Six lines enter a robot's forearm in one bundle that twists by ±180°. The twist must end at the forearm's rear wall, so that no plug further on is worked.

Datum: the middle of the wall's round opening, y across and z up, lines running forward.
- Opening: 68 mm, plain for 12 mm of depth. The part goes in from behind.
- Where the lines go, 25 to 80 mm ahead: J5 power (6 mm) to (-32, -35); J5 signal (5 mm) to (-31, 0); J6 power (6 mm) to (31, -38); J6 signal (5 mm) to (31, 38); user line (7 mm) to a socket on top at y = 4; air (8 mm) to a union on top at y = -24.
- Air must pass between the rooms on both sides.
- The lines already carry their plugs.
- No fasteners within reach. Made 800 times a year.

A rubber disc pressed into the opening needs no fasteners, and can squeeze the lines as it goes in. I mould it in NBR, 10 mm thick, which fits the 12 mm of plain bore.

It is 70.4 mm across for a 68 mm hole. That closes the rubber by 1.2 mm all round, and shuts each hole on its line. The front edge tapers to 66 mm over the first 2.5 mm, so that it starts by hand.

Each hole has its line's diameter, and lies on the side to which the line runs. J5's two are on the left, J6's power and signal are low and high on the right, the user line is near the middle, and air is at the upper left. So the lines fan out without crossing. A seventh hole, 5 mm wide at the bottom, stays empty and lets the forearm breathe.

Because of the plugs, the disc is slit to each hole when the lines go in.

The model, in CadQuery:

```python
"""Forearm grommet. The origin is the middle of its front face; x is the brief's y (across), y is the brief's z (up), and z points backward, against the way the lines run."""

import cadquery as cq

FOREARM_MOUTH = 68
LINES = {"J1 power": (8, (-6.5, 10.2)), "J1 signal": (5, (5.5, 8.4)), "J2 power": (8, (-5.5, -10)), "J2 signal": (5, (4.5, -8.6)), "J3 power": (7, (-13.8, 3.2)), "J3 signal": (5, (-11.6, -3)),
         "J4 power": (6, (13.2, 3.2)), "J4 signal": (5, (11.6, -3)), "J5 power": (6, (-7.1, 2.6)), "J5 signal": (5, (-6.2, -3.2)), "J6 power": (6, (7.1, 2.6)), "J6 signal": (5, (6.2, -3.2)),
         "user": (7, (0, -3.6)), "air": (8, (0, 4.1))}
FOREARM_WAYS = {"J5 power": (-12, -18), "J5 signal": (-22, -6), "J6 power": (14, -16), "J6 signal": (16, 16), "user": (4, 8), "air": (-22, 8)}
FOREARM_VENT = ((0, -26), 5)  # the forearm breathes through it, along the loom's way to the breather
GROMMET_THICK = 10
GROMMET_ROWS = [(0, 1), (2.5, -1.2), (GROMMET_THICK, -1.2)]  # level, inset from its window: a lead-in, then oversize


def grommet(body, ways, *vents):
    # It is slit to each hole when the loom goes in, and closes on the lines as it is pressed home; the slits aren't drawn
    for place, d in (*[(place, LINES[name][0]) for name, place in ways.items()], *vents):
        body = body.cut(cq.Workplane("XY", origin=(*place, -1)).circle(d / 2).extrude(GROMMET_THICK + 2))
    return body


body = (
    cq.Workplane("XZ")
    .polyline([(0, 0), *[(FOREARM_MOUTH / 2 - inset, z) for z, inset in GROMMET_ROWS], (0, GROMMET_THICK)])
    .close()
    .revolve(360, (0, 0), (0, 1))
)
result = grommet(body, FOREARM_WAYS, FOREARM_VENT)
```
